- Carries the bearing of a turn-and-push ball knob on a robot's front, and stops the push.
- Datum: knob axis; z 0 is the seat at the back, z toward the user.
- Seat: bore 30.1 mm in the front panel, whose surface is at z 9.8. Its 2 mm floor has holes at x ±11.5 for M2.5 × 6 screws from behind.
- A trim ring round it, bore 30 mm, ends at z 12.5.
- Plain bush: 14.08 mm outside, 8.5 long, pressed in from the back, flange behind z 0.
- The ball's stem is 16.6 mm across. Its end rests at z 11.4 and must stop at z 8.8.
- Push: 0.9 N in use; the robot tips at 3.4 N. Knocks occur.
- Visible, touched daily. Yearly need: 10.

The piece needs a press fit, two small threads and a true stop on one axis. Aluminium holds all three, and turning makes bore, well and dish in one chucking; grey anodising stands up to fingers.

It is 29.6 mm across and 12.5 long, so it ends level with the trim ring. The 14 mm bore grips the bush by 0.08 mm. A well of 17.2 mm, 3.7 deep, puts the stop at z 8.8. The stem lands there on metal between 14 and 16.6 mm diameter, and the bush ends 0.3 mm lower, so it takes no blow.

The front dishes by 0.8 mm toward the well and its outer edge is rounded by 1 mm. The M2.5 threads are 5.2 mm deep for the 4 mm of screw beyond the floor. Chamfers of 0.4 mm at the back lead in the bush and the collar itself.

CAD program (FreeCAD, mm):

```python
"""Collar. Dished, with a well in which the ball's stem runs and lands; z = 0 is its back."""

import math
import FreeCAD as App
import Part
from FreeCAD import Vector

STEM_Y = -55.6
STEM_D = 16.6
COLLAR_Y, COLLAR_D, COLLAR_L, COLLAR_EDGE, COLLAR_ROUND, COLLAR_DISH = -56.7, 29.6, 12.5, 0.4, 1, 0.8
PUSH = 2.6
WELL_D, WELL_DEPTH = STEM_D + 0.6, STEM_Y + PUSH - COLLAR_Y
COLLAR_SCREW_X = 11.5
COLLAR_DRILL = 6.8
COLLAR_TAP = 5.2
BUSH_D = 14


def sin(degrees):
    return math.sin(math.radians(degrees))


def cos(degrees):
    return math.cos(math.radians(degrees))


def polyline(outline):
    """An open or closed wire in the XZ plane through (radius, z) corners."""
    return Part.makePolygon([Vector(r, 0, z) for r, z in outline])


def turned(wire):
    """A solid of revolution about z from a closed wire in the XZ plane."""
    return Part.Face(wire).revolve(Vector(0, 0, 0), Vector(0, 0, 1), 360)


def drilled(diameter, depth, tapped=0, tap_depth=0):
    """A blind hole down from z = 0 with its drill point, and its thread if it has one."""
    mouth = [(tapped / 2, 0), (tapped / 2, -tap_depth), (diameter / 2, -tap_depth)] if tapped else [(diameter / 2, 0)]
    point = (0, -depth - diameter / 2 * cos(59) / sin(59))
    return turned(polyline([(0, 0), *mouth, (diameter / 2, -depth), point, (0, 0)]))


outer, bore, well = COLLAR_D / 2, BUSH_D / 2, WELL_D / 2

# The rounded rim runs from the outside to the edge of the dish
rim_r, rim_z = outer - COLLAR_ROUND, COLLAR_L - COLLAR_ROUND
rim = Part.Arc(
    Vector(outer, 0, rim_z),
    Vector(rim_r + COLLAR_ROUND * cos(45), 0, rim_z + COLLAR_ROUND * sin(45)),
    Vector(rim_r, 0, COLLAR_L),
).toShape()

# Dish, well, bore and back, round to the start of the rim
profile = polyline([
    (rim_r, COLLAR_L),
    (well, COLLAR_L - COLLAR_DISH),
    (well, COLLAR_L - WELL_DEPTH),
    (bore, COLLAR_L - WELL_DEPTH),
    (bore, COLLAR_EDGE),
    (bore + COLLAR_EDGE, 0),
    (outer - COLLAR_EDGE, 0),
    (outer, COLLAR_EDGE),
    (outer, rim_z),
])
collar = turned(Part.Wire([rim, *profile.Edges]))

hole = drilled(2.05, COLLAR_DRILL, 2.5, COLLAR_TAP).rotated(Vector(0, 0, 0), Vector(1, 0, 0), 180)
for x in (-COLLAR_SCREW_X, COLLAR_SCREW_X):
    collar = collar.cut(hole.translated(Vector(x, 0, 0)))

result = collar
Part.show(result)
```
